This holds the motor in a robot arm's largest drive, 800 a year. Heights are from the gear's brim face, positive toward the output; angles are seen from the brake.

- Casting: seat at -9, bore 120 H8.
- Bearing plate: 142 mm, underside at -4, with a 120 mm recess 1.5 deep.
- Stator: 110 mm, from -23.5 to -8.5, air gap 0.5. Windings, 105.6 across, stand out 5 at each end.
- Rear bearing: 42 x 7, from -34.5 to -27.5, on a 0.8 wave washer.
- Brake: on a face at -36.5, 38 mm pilot 1.1 high, three M3 on 56 from 30°.
- Board posts: three M3 on 72 from 0°.
- Heat bridge: M3 on 80 at 19° and 39°.

Twelve M5 on 132 from 15° clamp the stack to the casting and pass 330 N m at peak. Three M3 on the same circle, from 0°, hold it on the bench. The motor's three 1.7 mm cores leave at 105°, about 36 mm out.

The 0.5 mm air gap decides this part: stator, bearing and brake must share one axis. It is a cup whose stator bore, bearing pocket and rear lip all open to the front, so one chucking bores all three. The pocket and the lip are held within 0.02 mm.

6061-T6 turned from bar suits 800 a year and carries heat well, both from the stator and from the heat bridge on its back. The wall is 3 mm round the stator, which is bonded in and stands on a narrow ledge. The 7 mm floor takes the M3 threads for brake, posts and bridge.

The 142 mm flange is 5 mm thick and lies in the clamped stack. Twelve M5 at 8.9 kN and friction 0.15 pass 12 x 8,900 x 0.15 x 0.066 = 1,057 N m, well over 330. A spigot 1.3 mm high centres the bearing plate. A slot of 13 x 6 mm through the floor lets the cores out with a grommet.

The model, in CadQuery:

```python
"""Shoulder motor housing."""

import cadquery as cq

LEAD_IN = 0.5  # chamfer on pilots, bores and shaft ends
PILOT_PLAY = 0.03  # off the diameter of each spigot
LINK_PLAY = 0.1  # the same where it enters a casting
BOND_PLAY = 0.04  # on the diameter of bonded seats
BEARING_PLAY = 0.02
CLEAR = {2: 2.4, 3: 3.4, 4: 4.5, 5: 5.5, 6: 6.6, 8: 9}
PLATE_T = 2.5
PLATE_RIM = 4
SEAT, SPIGOT, PILOT_LENGTH = 9, 1.3, 4  # the housing's flange seats in the link at -SEAT
REAR_WALL = 7
REAR_LIP = 1.2
RING_SCREWS, RING_START = 12, 15  # on the fixed and on the output bolt circle
CASE_SCREWS = 3
BRAKE_START = 30
POST_THREAD = 8.5
BOARD_TURN = 30
LEAD_SLOT = 6
LEAD_SLOT_LENGTH = 7
LEAD_SLOT_DEPTH = 11
LEAD_SLOT_ANGLE = 105
BRIDGE_SCREWS = (49, 69)
BRIDGE_CIRCLE = 80

wall, bearing = 29.5, (30, 42, 7)
brake_circle, post_circle = 56, 72
motor_socket = 35.5  # radius at which the motor's leads arrive
race, pilot, case = 142, 120, 116
ring_screw, mount_circle = 5, 132
stator, stack, winding = 110, 15, 5

stack_top = -PLATE_T - 1 - winding
stack_low = stack_top - stack
back = -wall - REAR_WALL  # the housing's rear face


def outline(steps):
    """(radius, z) corners of a turned section from (diameter, z) or (diameter, z, chamfer)."""
    corners, points = [cq.Vector(step[0] / 2, step[1]) for step in steps], []
    for k, step in enumerate(steps):
        if len(step) > 2:
            sides = (corners[k - 1], corners[(k + 1) % len(steps)])
            points += [corners[k] + (side - corners[k]).normalized() * step[2] for side in sides]
        else:
            points.append(corners[k])
    return [(p.x, p.y) for p in points]


pocket = bearing[1] + BEARING_PLAY
lip_bore = pocket - 4
top, step = SPIGOT - PLATE_RIM, -SEAT - PILOT_LENGTH
housing_steps = [
    (lip_bore, back), (case, back, LEAD_IN), (case, step),
    (pilot - LINK_PLAY, step, LEAD_IN), (pilot - LINK_PLAY, -SEAT),
    (race, -SEAT, 0.3), (race, -PLATE_RIM, 0.3),
    (pilot - PILOT_PLAY, -PLATE_RIM), (pilot - PILOT_PLAY, top, 0.3),
    (stator + BOND_PLAY, top, LEAD_IN), (stator + BOND_PLAY, stack_low),
    (stator - 1.5, stack_low), (stator - 1.5, -wall),
    (pocket, -wall, LEAD_IN), (pocket, back + REAR_LIP), (lip_bore, back + REAR_LIP),
]

housing = (
    cq.Workplane("XZ")
    .polyline(outline(housing_steps)).close()
    .revolve(360, (0, 0, 0), (0, 1, 0))
)

# mount and case holes through the flange
flange = cq.Workplane("XY", origin=(0, 0, -PLATE_RIM))
mount_holes = (
    flange.polarArray(mount_circle / 2, RING_START, 360, RING_SCREWS)
    .circle(CLEAR[ring_screw] / 2).extrude(PLATE_RIM - SEAT)
)
case_holes = (
    flange.polarArray(mount_circle / 2, 0, 360, CASE_SCREWS)
    .circle(3 / 2).extrude(PLATE_RIM - SEAT)
)
housing = housing.cut(mount_holes).cut(case_holes)

# The frame on the housing's rear face, z pointing away from the output.
behind = cq.Workplane(cq.Plane(origin=(0, 0, back), xDir=(1, 0, 0), normal=(0, 0, -1)))

# M3 threads for brake, posts and bridge, right through the rear wall
brake_holes = (
    behind.polarArray(brake_circle / 2, BRAKE_START, 360, 3)
    .circle(3 / 2).extrude(-POST_THREAD)
)
post_holes = (
    behind.polarArray(post_circle / 2, 0, 360, 3)
    .circle(3 / 2).extrude(-POST_THREAD)
)
bridge_holes = (
    behind.polarArray(BRIDGE_CIRCLE / 2, BRIDGE_SCREWS[0] - BOARD_TURN,
                      BRIDGE_SCREWS[1] - BRIDGE_SCREWS[0], 2)
    .circle(3 / 2).extrude(-POST_THREAD)
)
housing = housing.cut(brake_holes).cut(post_holes).cut(bridge_holes)

# The slot for the motor's leads; it runs from the leads toward the windings.
lead_slot = (
    behind.transformed(rotate=(0, 0, LEAD_SLOT_ANGLE))
    .center(motor_socket + LEAD_SLOT_LENGTH / 2, 0)
    .slot2D(LEAD_SLOT_LENGTH + LEAD_SLOT, LEAD_SLOT)
    .extrude(-LEAD_SLOT_DEPTH)
)
housing = housing.cut(lead_slot)

result = housing
```
